This piece holds the axle of a delivery robot's left front wheel and turns it for steering; 400 a year. From the middle of the upright kingpin axis, the fixed 15 mm axle runs across the robot at mid-height, with a flat facing forward 6.5 mm from its axis that is pressed home by a plate on four M5 screws, 25 mm apart in height and 21 mm across, centred 1 mm outboard; above and below it turns on 8 mm shoulder screws with M6 ends, between bearing flanges 56 mm apart, and must stay within 24 mm of the axis on its inboard side, save for whatever reaches the track rod, and clear of the turning wheel, whose hub begins 21.5 mm outboard of the axis. The rod's 14 mm wide M6 ball sits 70 mm back, 31 mm inboard and 30 mm up, and a kerb's 2 kN on the tyre, 52.5 mm outboard, puts 1.5 kN into the rod straight ahead and about 2.1 kN at full lock.

Axle seat, kingpin seats and ball must hold their places to each other under shock, so I mill them in one block of 6061-T6.

The front face lies 6 mm from the axle's middle. The bore is therefore open there, and the plate bears on the flat 0.5 mm before it could touch the block: all its force holds the axle. The seat is reamed before that side is cut open.

Round bosses of 20 mm reach to 0.1 mm from each bearing flange. The shoulder screws stand 8 mm deep in them, so the M6 threads take no side load.

The arm runs straight back, then inboard to the ball. It is 18 × 16 mm: 1.5 kN × 56 mm / 864 mm³ = 97 MPa at its root, and about 125 MPa with the twist from the raised ball and the rod's slope, against a yield near 275. Full lock bends it no more. Since the ball sits above the arm, its end rises into a fork with a 14.15 mm gap. The ball's screw is thus held on both sides, and draws the fork shut on the ball.

CAD program (FreeCAD, mm):

```python
"""Knuckle. The left one; y points outboard."""

import FreeCAD as App
import Part
from FreeCAD import Vector

TRACK = 545
LEAD_IN = 0.5  # chamfer at the mouth of a seat or pin hole
BEARING_BORE = 15
FLAT_Z = -51.5
PIN_D = 8
BUSH_FLANGE_T = 1
KINGPIN_Y = 220
JAW_Z = 29
KINGPIN_BOSS_D, KINGPIN_SEAT = 20, 8  # each shoulder stands this deep in a bored H7 seat, so that the thread takes no side load
BOSS_TOP = JAW_Z - BUSH_FLANGE_T - 0.1
KNUCKLE_TOP = BOSS_TOP - KINGPIN_SEAT
UPRIGHT_R = 6.5
SEAT_FACE, SEAT_BACK, SEAT_Y, SEAT_W = 6, 14, (-17.5, 19), 41  # the block that holds the axle; SEAT_W is the height cut free for its clamp
CLAMP_Y = TRACK / 2 + FLAT_Z - KINGPIN_Y
CLAMP_SCREW = (25, 21)
CLAMP_THREAD_DEPTH = 11
STEER_ARM, STEER_ARM_T, STEER_ARM_R, STEER_ELBOW = (-70, -31), 16, 9, -42  # gives Ackermann's angles; a kerb puts 1.5 kN on it and 125 MPa in it
BALL_W = 14
FORK_Z, FORK_GAP, FORK_CHEEK, FORK_THROAT, FORK_L = 23, BALL_W + 0.15, 6, 12, 24  # the arm's fork holds the outer ball's screw on both sides, and the screw draws it shut on the ball
FORK_TOP, BALL_HOLE_D = FORK_Z + BALL_W + FORK_CHEEK, 6.1

elbow = Vector(STEER_ELBOW, 0, 0)
ball = Vector(*STEER_ARM, 0)
leg = (elbow - ball).normalize()
side = Vector(-leg.y, leg.x, 0)


def grid(width, height):
    return [(x * width / 2, y * height / 2) for x in (-1, 1) for y in (-1, 1)]


def knuckle_arm():
    """The steering arm seen from above: straight back, then inboard to the track rod."""
    r = STEER_ARM_R
    corners = [
        Vector(STEER_ELBOW + r * leg.y / (1 + leg.x), -r, 0),
        Vector(-SEAT_BACK, -r, 0),
        Vector(-SEAT_BACK, r, 0),
    ]
    outline = Part.makePolygon([
        ball - side * r,
        corners[0],
        corners[1],
        Vector(-SEAT_BACK, SEAT_Y[0], 0),
        Vector(SEAT_FACE, SEAT_Y[0], 0),
        Vector(SEAT_FACE, SEAT_Y[1], 0),
        Vector(-SEAT_BACK, SEAT_Y[1], 0),
        corners[2],
        Vector(STEER_ELBOW, r, 0),
    ]).Edges
    bend = (side + Vector(0, 1, 0)).normalize()
    outline += [
        Part.Arc(Vector(STEER_ELBOW, r, 0), elbow + bend * r, elbow + side * r).toShape(),
        Part.LineSegment(elbow + side * r, ball + side * r).toShape(),
        Part.Arc(ball + side * r, ball - leg * r, ball - side * r).toShape(),
    ]
    arm = Part.Face(Part.Wire(outline)).extrude(Vector(0, 0, STEER_ARM_T))
    middles = [p + Vector(0, 0, STEER_ARM_T / 2) for p in corners]
    edges = [e for e in arm.Edges if any(e.CenterOfMass.distanceToPoint(p) < 0.01 for p in middles)]
    return arm.makeFillet(UPRIGHT_R, edges)


def knuckle_fork():
    """The end of the steering arm, which stands higher and is slotted for the rod end."""
    r = STEER_ARM_R
    end = ball + leg * FORK_L
    outline = Part.Wire([
        Part.LineSegment(ball - side * r, end - side * r).toShape(),
        Part.Arc(end - side * r, end + leg * r, end + side * r).toShape(),
        Part.LineSegment(end + side * r, ball + side * r).toShape(),
        Part.Arc(ball + side * r, ball - leg * r, ball - side * r).toShape(),
    ])
    return Part.Face(outline).extrude(Vector(0, 0, FORK_TOP - KNUCKLE_TOP))


seat = Part.makeBox(SEAT_BACK + SEAT_FACE, SEAT_Y[1] - SEAT_Y[0], 2 * KNUCKLE_TOP, Vector(-SEAT_BACK, SEAT_Y[0], -KNUCKLE_TOP))
arm = knuckle_arm().translated(Vector(0, 0, KNUCKLE_TOP - STEER_ARM_T))
fork = knuckle_fork().translated(Vector(0, 0, KNUCKLE_TOP))

boss = Part.makeCylinder(KINGPIN_BOSS_D / 2, KINGPIN_SEAT, Vector(0, 0, KNUCKLE_TOP))
boss = boss.cut(Part.makeCylinder(PIN_D / 2, KINGPIN_SEAT, Vector(0, 0, KNUCKLE_TOP)))
boss = boss.cut(Part.makeCone(PIN_D / 2, PIN_D / 2 + LEAD_IN, LEAD_IN, Vector(0, 0, BOSS_TOP - LEAD_IN)))
lower_boss = boss.rotated(Vector(0, 0, 0), Vector(1, 0, 0), 180)

knuckle = seat.fuse(arm).removeSplitter()
knuckle = knuckle.fuse(fork).removeSplitter()
knuckle = knuckle.multiFuse([boss, lower_boss]).removeSplitter()

cuts = [
    Part.makeBox(2 * FORK_L, 2 * FORK_L, FORK_GAP, Vector(STEER_ARM[0] - FORK_L, STEER_ARM[1] + FORK_THROAT - 2 * FORK_L, FORK_Z)),
    # room for the clamp between the bosses
    Part.makeBox(KINGPIN_BOSS_D, KINGPIN_BOSS_D, SEAT_W, Vector(SEAT_FACE, -KINGPIN_BOSS_D / 2, -SEAT_W / 2)),
    Part.makeCylinder(BEARING_BORE / 2, 100, Vector(0, -50, 0), Vector(0, 1, 0)),
]
for x, y in ((0, 0), STEER_ARM):
    cuts.append(Part.makeCylinder(3, 100, Vector(x, y, -50)))  # M6, for the kingpin screws and the ball's screw
cuts.append(Part.makeCylinder(BALL_HOLE_D / 2, FORK_CHEEK, Vector(*STEER_ARM, FORK_TOP - FORK_CHEEK)))
for z, y in grid(*CLAMP_SCREW):
    mouth = Vector(SEAT_FACE, CLAMP_Y + y, z)
    cuts.append(Part.makeCylinder(2.5, CLAMP_THREAD_DEPTH, mouth, Vector(-1, 0, 0)))  # M5
    cuts.append(Part.makeCylinder(2.1, CLAMP_THREAD_DEPTH + 3, mouth, Vector(-1, 0, 0)))
for tool in cuts:
    knuckle = knuckle.cut(tool)

result = knuckle.removeSplitter()
Part.show(result)
```
